- Carries two wafer hands at the end of a robot arm. A belt pulley at its foot holds its heading; the hands turn on its upper part.
- Heights count from the lowest bearing's underside.
- Arm bearings, 25 mm bore, inner rings 28.8 mm across: 0 to 7 and 10 to 17 mm.
- Hand bearings, 20 mm bore, inner rings 23.8 mm across: 20.5 to 27.5 and 65.5 to 72.5 mm.
- Spacers fill the gaps between the inner rings of each pair: 3 mm long on 25 mm, 38 mm long on 20 mm.
- Pulley hubs: -8 to 0 mm on 25 mm, 72.5 to 79.5 mm on 20 mm, each with a 2 x 2 x 6 mm key. Beyond them sit nuts 4 mm high, M25 x 1 and M20 x 1.
- Lines in a 6 mm bundle enter sideways below and rise inside. Liners 5 mm deep fit mouths of 20 mm below and 15 mm above.
- Load: 27 N m between the pulleys in a yaw crash.
- Clean air.
- 150 a year.

Everything threads on from the two ends, so the shaft is largest in the middle. One collar, 28.5 mm across, stops the arm bearings, and a step of 23.5 mm stops the hand bearings. Each is just smaller than its inner ring and can't rub on a seal. Each nut clamps its pulley and bearings against them.

The bore is 15 mm. At the foot it opens to 20 mm and narrows over a 23 mm cone, which gives the lines room to turn upward.

The thinnest wall, 1.3 mm, lies under the keys. A crash puts 27,000 / (2 x 240 x 1.3) = 43 MPa of shear under the upper one, which 303 stainless bears. The key is the weak spot: between its round ends, 2.7 kN on the flank of 0.8 x 4 mm that stands in the pulley is 840 MPa, so friction under the nut must share the load. That is to be tested.

I turn the shaft, mill the key seats and grind both journals, with run-out grooves at the shoulders. Passivating suits the clean air.

CAD program (CadQuery, mm):

```python
"""Wrist shaft. A belt keeps its heading while the arm reaches; both hands turn on it. The shaft's heights count from the underside of the arm's last link, 25 below that of the lowest bearing; DECK_Z, SLEEVE_FOOT and SLEEVE_TOP count from the upper hand's underside, LINK_3_Z and UPPER_Z from that of the robot's base."""

import math
import cadquery as cq


class Bearing:
    """A rolling bearing; ring is the outside of its inner ring."""

    def __init__(self, bore, outside, width, ring):
        self.bore = bore
        self.outside = outside
        self.width = width
        self.ring = ring


class Journal:
    """A ground seat on a shaft, between the heights of its free end and its shoulder."""

    def __init__(self, d, start, shoulder):
        self.d = d
        self.start = start
        self.shoulder = shoulder

    @property
    def relief(self):
        """The height at which the wheel's run-out groove begins."""
        return self.shoulder + math.copysign(RELIEF_W, self.start - self.shoulder)


BEARING = {"6804": Bearing(20, 32, 7, 23.8), "6805": Bearing(25, 37, 7, 28.8)}
YAW_NUT_HIGH = 4
WRIST_NUT_HIGH = 4
KEY_SMALL = (2, 6, 1.2)
EDGE = 0.5
RELIEF_W, RELIEF_DEPTH = 1.5, 0.2  # groove at the shoulder of a ground seat
LINK_3_Z = 694.5
LINER_L = 5
WRIST_BORE = 15
WRIST_FOOT = 13
WRIST_BEARING_Z = (25, 35)
WRIST_FLARE = (20, 23)  # across and deep, behind the liner, where the lines turn up into the shaft
UPPER_Z = 767.5
DECK_Z = (12.5, 17.5)
SLEEVE_FOOT = -27.5
SLEEVE_FLANGE = (58, 7)
SLEEVE_TOP = DECK_Z[1] + SLEEVE_FLANGE[1]
YAW_HUB_H = 7
UPPER_RISE = UPPER_Z - LINK_3_Z
WRIST_KEY_Z = (WRIST_BEARING_Z[0] - 4, UPPER_RISE + SLEEVE_TOP + YAW_HUB_H / 2)


def revolved(points):
    """Revolves an outline of (radius, height) points about z."""
    return cq.Workplane("XZ").polyline(points).close().revolve(360, (0, 0, 0), (0, 1, 0))


def turned(start, *steps):
    """Revolves a stepped round about z: from start, each step is (diameter, the height at which it ends)."""
    points, z = [(0, start)], start
    for d, end in steps:
        points += [(d / 2, z), (d / 2, end)]
        z = end
    return revolved(points + [(0, z)])


def wire_bore(part, d):
    """Bores a hollow shaft through, with a lead-in for the liner in each mouth."""
    part = part.faces(">Z").workplane(origin=(0, 0, 0)).hole(d)
    for end in ("<Z", ">Z"):
        part = part.faces(end).edges(cq.selectors.RadiusNthSelector(0)).chamfer(EDGE)
    return part


def relief_groove(j):
    """Groove into which the grinding wheel runs out."""
    inside, outside = j.d / 2 - RELIEF_DEPTH, j.d / 2
    z0, z1 = sorted((j.relief, j.shoulder))
    return revolved([(inside, z0), (outside, z0), (outside, z1), (inside, z1)])


def abutment(size):
    """A shoulder that bears on the inner ring only."""
    return round(BEARING[size].ring - 0.3, 1)


def key_seat(key, d, z):
    """DIN 6885 seat on the +x side of a shaft."""
    width, length, depth = key
    return cq.Workplane("YZ", origin=(d / 2 - depth, 0, z)).slot2D(length, width, 90).extrude(depth)


WRIST_LOW_THREAD = (WRIST_FOOT, WRIST_FOOT + WRIST_NUT_HIGH + 0.5)
WRIST_TOP_THREAD = (UPPER_RISE + SLEEVE_TOP + YAW_HUB_H - 0.4, UPPER_RISE + SLEEVE_TOP + YAW_HUB_H + YAW_NUT_HIGH)
WRIST_JOURNAL = Journal(BEARING["6805"].bore, WRIST_LOW_THREAD[1], WRIST_BEARING_Z[1] + BEARING["6805"].width)
YAW_JOURNAL = Journal(BEARING["6804"].bore, WRIST_TOP_THREAD[0], UPPER_RISE + SLEEVE_FOOT)

low, high = WRIST_JOURNAL, YAW_JOURNAL
part = turned(WRIST_FOOT, (low.d, low.shoulder), (abutment("6805"), high.shoulder - 1), (abutment("6804"), high.shoulder), (high.d, WRIST_TOP_THREAD[1]))
part = part.faces("<Z or >Z").edges().chamfer(EDGE)

flare_z = WRIST_FOOT + LINER_L + EDGE
part = part.cut(revolved([
    (0, WRIST_FOOT),
    (WRIST_FLARE[0] / 2, WRIST_FOOT),
    (WRIST_FLARE[0] / 2, flare_z),
    (WRIST_BORE / 2, flare_z + WRIST_FLARE[1]),
    (0, flare_z + WRIST_FLARE[1]),
]))
part = wire_bore(part, WRIST_BORE)

for seat, z in zip((low, high), WRIST_KEY_Z):
    part = part.cut(relief_groove(seat)).cut(key_seat(KEY_SMALL, seat.d, z))

result = part
```
